This part carries a wall printer's print head at the front of its slide. Datum: a dowel in the slide's front edge; x runs right, z up.

- The slide's edge is 6 mm wide and centred on x = 0. It has 3 mm dowels at z = 0 and 42, and M3 threads at z = -20, 21 and 63.
- The nozzles' middle is at (29, 18). From there: nozzle block 34 x 30, coming through from behind; M3 screws at (±20, 21) and (0, -21); 3 mm dowels at (±20, -21), for 3.03 mm holes in the head.
- Also from there: distance sensor at (0, 42), 12 mm across, its holder on M3 screws 14 mm either side; M8 touch switch at (0, -32); wall guard on M3 screws at (±18, 28) and (±18, -44).
- It sits in an opening from x = -6.5 to 58.5 and z = -34 to 77.
- Nozzle rows, 25.4 mm long, must lie square to the slide within 0.05 mm.
- Up to 200 N from the wall.
- 200 a year.

Squareness decides how this plate is made. The outline, the nozzle window and the sensor's 16 mm window are cut by laser in 6 mm 6061-T6. The three round dowel holes and the dowel slot are then cut in one set-up on the mill.

On the slide's dowels the plate has a 3.03 mm hole and a slot 5 mm long, 3.03 wide, so their spacing cannot bind. Play of 0.03 over 42 mm turns a 25.4 mm row by 0.018 mm. The head's own dowels are pressed in, 40 mm apart; the same play there brings the sum to 0.037 mm. That leaves only about 0.01 mm for errors in the dowels' places, so the first plates have to be measured.

The plate is 61.5 x 107 mm, inside the opening all round. A push of 200 N at the nozzles acts 26 mm from the slide's outer corner: 5.2 N m. Across 107 x 6 mm that is 8 N/mm².

The sensor holder's screws are countersunk. Head and guard screw into threads in the plate.

The part in FreeCAD (millimetres):

```python
"""Head plate. Its x runs right and its y up (the brief's z); the rear face is on z = 0, the front on z = 6. The brief's datum, the lower dowel, is at x = 58, y = 46."""

import FreeCAD as App
import Part
from FreeCAD import Vector

CLEARANCE = {3: 3.4, 4: 4.5, 5: 5.5, 6: 6.6, 8: 9}


def grid(xs, ys):
    return [(x, y) for x in xs for y in ys]


def pair(half, middle=0):
    return (middle - half, middle + half)


GUIDE_20 = dict(w=20, h=17.5, pitch=60, screw=5, hole=6, head=9.5, sink=8.5, top=30, gap=4.6, wide=44, long=77.5, steel=50.5, along=36, across=32, thread=5, deep=6)
GUIDE_12 = dict(w=12, h=8, pitch=25, screw=3, hole=3.5, head=6, sink=4.5, top=13, gap=3, wide=27, long=34.7, steel=21.7, along=15, across=20, thread=3, deep=3.5)
THIN_T = 6
PRESS = 0.02
LIFT_PLATE_X = GUIDE_20["top"]
BASE_X = LIFT_PLATE_X + THIN_T
INSIDE_X = BASE_X + THIN_T
SLIDE_X = INSIDE_X + GUIDE_12["top"]
SLIDE_Z = (14, 121)
NOSE_X = (52.5, 114)
NOSE_SCREW_Z = (26, 67, 109)
NOZZLE_X = 87
NOZZLE_Z = 64
NOZZLE_W = 34
NOZZLE_H = 30
PRINT_HEAD_HOLES = [(-20, 21), (20, 21), (0, -21)]
PIN_D = 3
PRINT_HEAD_PINS = grid(pair(20), (-21,))
NOSE_PIN_Z = (46, 88)
PIN_FIT, PIN_SLOT_L = PIN_D + 0.03, 5  # the head plate slips over its lower dowel by a hole, and over the upper by a slot, so that their pitch can't bind
SONAR_Z = 106
SONAR_WINDOW = 16
SONAR_SCREWS = grid(pair(14), (0,))
FEELER_Z = 32
FEELER_D = 8
GUARD_Z = (-49, 33)
GUARD_SCREWS = grid(pair(18), (GUARD_Z[0] + 5, GUARD_Z[1] - 5))


def panel(x, y, r):
    box = Part.makeBox(x[1] - x[0], y[1] - y[0], THIN_T, Vector(x[0], y[0], 0))
    return box.makeFillet(r, [e for e in box.Edges if e.BoundBox.ZLength > THIN_T / 2])


def slot(length, width, place):
    """An upright slot through the plate."""
    x, y = place
    r = width / 2
    h = length / 2 - r
    a, b = Vector(x + r, y - h, 0), Vector(x + r, y + h, 0)
    c, d = Vector(x - r, y + h, 0), Vector(x - r, y - h, 0)
    outline = Part.Wire([
        Part.LineSegment(a, b).toShape(),
        Part.Arc(b, Vector(x, y + h + r, 0), c).toShape(),
        Part.LineSegment(c, d).toShape(),
        Part.Arc(d, Vector(x, y - h - r, 0), a).toShape(),
    ])
    return Part.Face(outline).extrude(Vector(0, 0, THIN_T))


def bores(shape, d, places, depth):
    return shape.cut([Part.makeCylinder(d / 2, depth, Vector(x, y, THIN_T - depth)) for x, y in places])


def clearance(shape, m, places, depth):
    return bores(shape, CLEARANCE[m], places, depth)


def countersunk(shape, m, places, depth, sunk=0):
    """For ISO 10642 screws, whose heads lie so far under the face."""
    shape = clearance(shape, m, places, depth)
    small, large = CLEARANCE[m] / 2, 1.12 * m + sunk
    high = large - small
    return shape.cut([Part.makeCone(small, large, high, Vector(x, y, THIN_T - high)) for x, y in places])


def tapped(shape, m, places, depth):
    return bores(shape, m, places, depth)


def moved(points, by):
    return [(x + by[0], y + by[1]) for x, y in points]


NOSE_SCREWS = grid((SLIDE_X + THIN_T / 2,), NOSE_SCREW_Z)
NOSE_PIN_HOLE, NOSE_PIN_SLOT = grid((SLIDE_X + THIN_T / 2,), NOSE_PIN_Z)
HEAD_PIN_HOLES = moved(PRINT_HEAD_PINS, (NOZZLE_X, NOZZLE_Z))
SONAR_HOLDER_SCREWS = moved(SONAR_SCREWS, (NOZZLE_X, SONAR_Z))

plate = panel(NOSE_X, SLIDE_Z, 2)
plate = plate.cut(panel(pair((NOZZLE_W + 1) / 2, NOZZLE_X), pair((NOZZLE_H + 1) / 2, NOZZLE_Z), 2))
plate = bores(plate, SONAR_WINDOW, [(NOZZLE_X, SONAR_Z)], THIN_T)
plate = plate.cut(slot(PIN_SLOT_L, PIN_FIT, NOSE_PIN_SLOT))
plate = clearance(plate, 3, NOSE_SCREWS, THIN_T)
plate = countersunk(plate, 3, SONAR_HOLDER_SCREWS, THIN_T)
plate = bores(plate, FEELER_D + 0.2, [(NOZZLE_X, FEELER_Z)], THIN_T)
plate = bores(plate, PIN_D - PRESS, HEAD_PIN_HOLES, THIN_T)
plate = bores(plate, PIN_FIT, [NOSE_PIN_HOLE], THIN_T)
plate = tapped(plate, 3, moved(PRINT_HEAD_HOLES + GUARD_SCREWS, (NOZZLE_X, NOZZLE_Z)), THIN_T)

result = plate
Part.show(result)
```
